A robot's welding torch must come back to the same place after each change.

- Mounting face: the flat end, 72 mm across, of a collision switch whose body is 84 mm across. It has four M6 threads on a 60 mm circle, the first toward the torch; a central pilot 20 mm across and 5 high; and a 6 mm dowel 19 mm from the centre, on the side away from the torch.
- Torch: 38 mm cylinder, its axis parallel to the switch's and 75 mm from it. A key, half round in section, 5 mm wide, 2.5 proud and 7 long, stands on it at 150° clockwise, seen from the nut's side, from the direction that points away from the switch. A nut closes against the holder's outer face, and the key ends there.
- Load: torch of 1.2 kg, hose pull up to 60 N, quick reversals.
- The switch insulates, so the holder may carry voltage. Heat and spatter.
- Changed with one hex key. 20 a year.

Location and clamping are kept apart. On the switch, a 20 mm pilot bore and a dowel hole locate the holder, and four screws only hold it. On the torch, a keyway sets the turn and a slit eye grips the cylinder.

I mill it from 16 mm 6061 plate: light at the end of the arm, and stiff enough for 60 N. The eye has at least 11 mm of metal round the torch. A 3 mm slit runs from it through a lug 26 mm wide. One M6 screw, 38 mm from the torch's axis, passes freely through one jaw and threads into the other, so a single hex key releases the torch.

The keyway is cut only 8 mm deep, from the nut's side. The torch can therefore go in from one side only, and the key stops against the keyway's floor if it is pushed too far.

CAD program (build123d, mm):

```python
"""Torch holder. A slit clamp: its screw draws the eye shut round the torch, whose key and nut bring it back to the same place."""

import math
from build123d import *

def sin(angle):
    return math.sin(math.radians(angle))


def cos(angle):
    return math.cos(math.radians(angle))


def ring(diameter, count, start=0, centre=(0, 0)):
    return [(centre[0] + diameter / 2 * cos(start + k * 360 / count), centre[1] + diameter / 2 * sin(start + k * 360 / count)) for k in range(count)]


CLEAR = {3: 3.4, 4: 4.5, 5: 5.5, 6: 6.6, 8: 9, 10: 11, 12: 13.5, 16: 17.5}
LEAD_IN = 0.5
SWITCH_D = 84
TORCH_OFFSET = 75
HOLDER_T = 16
HOLDER_HOLES = ring(60, 4)
HOLDER_PILOT = (20, 5)
HOLDER_DOWEL = (-19, 0)
TORCH_D, HOLDER_LUG, HOLDER_SLIT, CLAMP_X = 38, (46, 26), 3, 38
TORCH_WAY, TORCH_KEY = -150, 5  # the key sets the torch's turn


def point(axis, at, level):
    return Vector({"X": (level, *at), "Y": (at[0], level, at[1]), "Z": (*at, level)}[axis])


def across(axis, level):
    return {"X": Plane.YZ.offset(level), "Y": Plane.XZ.offset(-level), "Z": Plane.XY.offset(level)}[axis]


def spot(way, at=(0, 0), level=0, turn=0):
    """A place whose z points along a way such as "-Y"."""
    along = point(way[1], (0, 0), 1 if way[0] == "+" else -1)
    return Location(Plane(point(way[1], at, level), (0, 1, 0) if way[1] == "X" else (1, 0, 0), along)) * Rot(0, 0, turn)


def outline(*points):
    """A flat face through points; a third number rounds that corner."""
    face = Face(Wire.make_polygon([p[:2] for p in points]))
    for u, v, radius in (p for p in points if len(p) > 2 and p[2]):
        face = face.fillet_2d(radius, [face.vertices().sort_by_distance((u, v, 0))[0]])
    return face if face.normal_at().Z > 0 else -face


def oblong(u0, u1, v0, v1, radius=0):
    return outline((u0, v0, radius), (u1, v0, radius), (u1, v1, radius), (u0, v1, radius))


def wrapped(*circles, less=0):
    """The face inside a band round circles (u, v, radius), taken anticlockwise."""
    circles = [(u, v, r - less) for u, v, r in circles]
    pairs = list(zip(circles, circles[1:] + circles[:1]))
    normals = [math.degrees(math.atan2(b[1] - a[1], b[0] - a[0]) - math.acos((a[2] - b[2]) / math.dist(a[:2], b[:2]))) for a, b in pairs]
    on = lambda c, angle: (c[0] + c[2] * cos(angle), c[1] + c[2] * sin(angle))
    edges = []
    for (a, b), leave, arrive in zip(pairs, normals, normals[1:] + normals[:1]):
        edges += [Edge.make_line(on(a, leave), on(b, leave)), Edge.make_three_point_arc(on(b, leave), on(b, leave + (arrive - leave) % 360 / 2), on(b, arrive))]
    return Face(Wire(edges))


def disc(diameter, at=(0, 0)):
    return Face(Wire.make_circle(diameter / 2, Plane((*at, 0))))


def slab(face, a, b, axis="Z", draft=0):
    """A face drawn from a to b; with draft it narrows toward b."""
    placed, way = across(axis, a) * face, point(axis, (0, 0), b - a)
    if not draft:
        return Solid.extrude(placed, way)
    return Solid.extrude_taper(placed if placed.normal_at().dot(way) > 0 else -placed, way, draft)


def prism(face, a, b, axis="Z", draft=0, mode=Mode.ADD):
    add(slab(face, a, b, axis, draft), mode=mode)


def pocket(face, a, b, axis="Z", draft=0):
    prism(face, a, b, axis, draft, Mode.SUBTRACT)


def block(x0, x1, y0, y1, z0, z1, mode=Mode.ADD):
    prism(oblong(x0, x1, y0, y1), z0, z1, mode=mode)


def turned(profile, at=((0, 0),), axis="Z", mode=Mode.ADD):
    """A profile of (radius, level) revolved about the axis."""
    solid = Solid.revolve(Plane.XZ * outline(*profile), 360, Axis.Z)
    add([spot("+" + axis, p) * solid for p in at], mode=mode)


def rod(diameter, a, b, at=((0, 0),), axis="Z", mode=Mode.ADD):
    add([slab(disc(diameter, p), a, b, axis) for p in at], mode=mode)


def bore(diameter, a, b, at=((0, 0),), axis="Z"):
    rod(diameter, a, b, at, axis, Mode.SUBTRACT)


def seat(diameter, mouth, floor, at=((0, 0),), axis="Z"):
    """A fitting bore with a lead-in at its mouth."""
    r, inward = diameter / 2, math.copysign(LEAD_IN, floor - mouth)
    turned([(0, mouth), (r + LEAD_IN, mouth), (r, mouth + inward), (r, floor), (0, floor)], at, axis, Mode.SUBTRACT)


def holder_face():
    reach, width = HOLDER_LUG
    with BuildSketch() as plan:
        add([wrapped((0, 0, SWITCH_D / 2 - 6), (TORCH_OFFSET, 0, 30)), oblong(TORCH_OFFSET, TORCH_OFFSET + reach, -width / 2, width / 2)])
        fillet([v for v in plan.vertices() if abs(abs(v.Y) - width / 2) < 0.01 and v.X < TORCH_OFFSET + reach - 1], 5.5)
    return plan.face()


def torch_key(play=0):
    """The key on the torch's side, or its way."""
    r = (TORCH_KEY - play) / 2
    return wrapped((TORCH_D / 2 - 4, 0, r), (TORCH_D / 2, 0, r))


reach, width = HOLDER_LUG
with BuildPart() as part:
    prism(holder_face(), 0, HOLDER_T)
    seat(TORCH_D, HOLDER_T, 0, [(TORCH_OFFSET, 0)])
    block(TORCH_OFFSET, TORCH_OFFSET + reach, -HOLDER_SLIT / 2, HOLDER_SLIT / 2, 0, HOLDER_T, Mode.SUBTRACT)
    pocket(Pos(TORCH_OFFSET, 0) * Rot(0, 0, TORCH_WAY) * torch_key(), HOLDER_T, HOLDER_T / 2)
    bore(CLEAR[6], 0, HOLDER_T, HOLDER_HOLES)
    seat(HOLDER_PILOT[0], 0, HOLDER_PILOT[1] + 1)
    bore(6, 0, HOLDER_T, [HOLDER_DOWEL])
    bore(CLEAR[6], 0, width / 2, [(TORCH_OFFSET + CLAMP_X, HOLDER_T / 2)], "Y")
    bore(6, -width / 2, 0, [(TORCH_OFFSET + CLAMP_X, HOLDER_T / 2)], "Y")

result = part.part
```
